Our track idler must move 60 mm fore and aft for tensioning, with no bolt loosened. I need the piece at each end of its axle that guides it in the frame.

The axle is 118 mm long, with 20 mm ends tapped M12. It sits between two frame plates with 120 mm between them, one 10 mm thick and the other 6 mm. Both get slots cut to suit your part. Use the same part at both ends.

Beyond the thinner plate another plate stands 22 mm from the axle's end, and your part and its bolt head must fit within that. The tension screw pushes at an angle, so each part takes about 1 kN up or down. Mud will pack around it. Forty a year.

The bolt has to be tight while the axle still slides, so the bush must be longer than the thickest plate. Its body is 10.5 mm long for the 10 mm plate: the bolt clamps bush to axle, and the frame plate stays free.

The body is 24 mm in diameter, with a 13 mm bore for the M12 bolt. It touches the slot's straight edge along a line, so the thinner plate's edge will bed in a little under 1 kN. A 32 mm flange, 2 mm thick, overlaps the slot's edges and keeps the axle from walking sideways.

Bush and flange take 12.5 mm and the bolt head 7.5 mm, so 2 of the 22 mm remain. It is turned from C45 bar and parted off, then zinc-plated, since paint would rub away. A 0.5 mm chamfer leads it into the slot.

The part in CadQuery (millimetres):

```python
"""Slide bush. Clamped to the end of the idler's axle, and longer than the plate is thick.."""

import cadquery as cq

LEAD_IN = 0.5

INNER_THICK = 10
BUSH_D, BUSH_LENGTH, BUSH_FLANGE = 24, INNER_THICK + 0.5, (32, 2)  # the idler slides on these with its bolts tight

flange_d, flange = BUSH_FLANGE
bush = (
    cq.Workplane("XY")
    .circle(BUSH_D / 2)
    .extrude(BUSH_LENGTH)
    .faces("<Z")
    .chamfer(LEAD_IN)
    .union(cq.Workplane("XY", origin=(0, 0, BUSH_LENGTH)).circle(flange_d / 2).extrude(flange))
    .cut(cq.Workplane("XY").circle(13 / 2).extrude(BUSH_LENGTH + flange))
)

result = bush
```
